The deck is the chassis plate of a small propeller-driven car kit; brackets, tower, cell holder and switch bolt to it. Datum: its centre, x across, y toward the rear.

- Below, four axle brackets, 9 mm long in y: M2 screws at x ±25, y ±29.5 and ±34.5.
- On top, two tower uprights: M2 at x ±12.5, y 26.
- On top, a cell holder with a 1.2 mm floor: M2 at x 0, y −12 and −28.
- Below, a slide switch: M2 at x −20.5, y −0.5 and −15.5. Its 3 mm square knob comes up between them and travels 3 mm in y.
- Two 1.3 mm leads pass from the tower down to the switch.
- Screws are 5 mm long, except in the tower; nuts are 1.6 mm high.
- Tyres come in to x ±28.5; the propeller's blades start at y 47.
- Load: 50 N down on the cells.
- Wiring below must stay visible.
- Indoor use; 20,000 a year.

Wiring that must show through asks for a clear plate, and a flat one with holes needs no mould: acrylic, laser cut from masked sheet.

The holder's screws set the thickness. Of 5 mm, its floor takes 1.2 and the nut 1.6, so 2 mm of sheet leaves 0.2 mm of thread to spare. In strength that suffices: 50 N midway between axles 64 mm apart gives 800 N mm on about 34 mm³, or 24 MPa. At the knob's window the same load bends the plate to about 21 MPa, and acrylic cracks from sharp corners. The window's four are therefore rounded to 1 mm, which still clears the knob by 0.5 mm.

The width is 55 mm. It leaves 1.4 mm of acrylic outside the bracket holes and 1 mm to a tyre at its closest. At 78 mm long, the plate runs 2.5 mm past the brackets.

Screw holes are 2.2 mm. The knob gets a 4 × 8 mm window, and both leads share a 3 mm hole at y 14, in line with the switch. Outer corners are rounded to 4 mm. A 12.5 × 16.5 mm rear notch and four spare holes complete the outline.

The model, in FreeCAD:

```python
"""Deck."""

import FreeCAD as App
import Part
from FreeCAD import Vector

LENGTH = 94  # over the wheels
WHEEL_D = 30
WHEELBASE = LENGTH - WHEEL_D
SCREW_HOLE = 2.2
PAIR_PITCH = 5  # between the two holes of a bracket, or of a spare pair
SHEET = 2  # thickness
DECK_L = 78
DECK_W = 55
DECK_R = 4
NOTCH_W = 12.5
NOTCH_L = 16.5
NOTCH_R = 2
BRACKET_X = 25
SPARE_X = 10.5
SPARE_Y = 4
HOLDER_SCREWS_Y = (-12, -28)
LEAD_HOLE_D = 3
LEAD_HOLE_Y = 14
WINDOW_L = 8
WINDOW_W = 4
WINDOW_R = 1  # acrylic cracks from sharp corners
TOWER_Y = 26
TOWER_PITCH = 25
SWITCH_X = -20.5
SWITCH_Y = -8
SWITCH_PITCH = 15
SIDES = (-1, 1)
AXLES_Y = (-WHEELBASE / 2, WHEELBASE / 2)
BRACKET_HOLES = [(s * BRACKET_X, y + e * PAIR_PITCH / 2) for y in AXLES_Y for s in SIDES for e in SIDES]
SWITCH_HOLES = [(SWITCH_X, SWITCH_Y + e * SWITCH_PITCH / 2) for e in SIDES]
HOLDER_SCREWS = [(0, y) for y in HOLDER_SCREWS_Y]
TOWER_HOLES = [(s * TOWER_PITCH / 2, TOWER_Y) for s in SIDES]
SPARE_HOLES = [(s * SPARE_X, SPARE_Y + e * PAIR_PITCH / 2) for s in SIDES for e in SIDES]


def upright_edges(shape):
    return [e for e in shape.Edges if abs(e.CenterOfMass.z - SHEET / 2) < 1e-6]


deck = Part.makeBox(DECK_W, DECK_L, SHEET, Vector(-DECK_W / 2, -DECK_L / 2, 0))
notch_y = DECK_L / 2 - NOTCH_L
deck = deck.cut(Part.makeBox(NOTCH_W, NOTCH_L, SHEET, Vector(-NOTCH_W / 2, notch_y, 0)))
deck = deck.makeFillet(NOTCH_R, [e for e in upright_edges(deck) if abs(e.CenterOfMass.y - notch_y) < 1e-6])
# the four outer corners and the mouth of the notch
deck = deck.makeFillet(DECK_R, [e for e in upright_edges(deck) if abs(abs(e.CenterOfMass.y) - DECK_L / 2) < 1e-6])

cuts = [
    Part.makeCylinder(SCREW_HOLE / 2, SHEET, Vector(x, y, 0))
    for x, y in BRACKET_HOLES + SWITCH_HOLES + HOLDER_SCREWS + TOWER_HOLES + SPARE_HOLES
]
cuts.append(Part.makeCylinder(LEAD_HOLE_D / 2, SHEET, Vector(SWITCH_X, LEAD_HOLE_Y, 0)))
window = Part.makeBox(WINDOW_W, WINDOW_L, SHEET, Vector(SWITCH_X - WINDOW_W / 2, SWITCH_Y - WINDOW_L / 2, 0))
cuts.append(window.makeFillet(WINDOW_R, upright_edges(window)))

result = deck.cut(cuts)
Part.show(result)
```
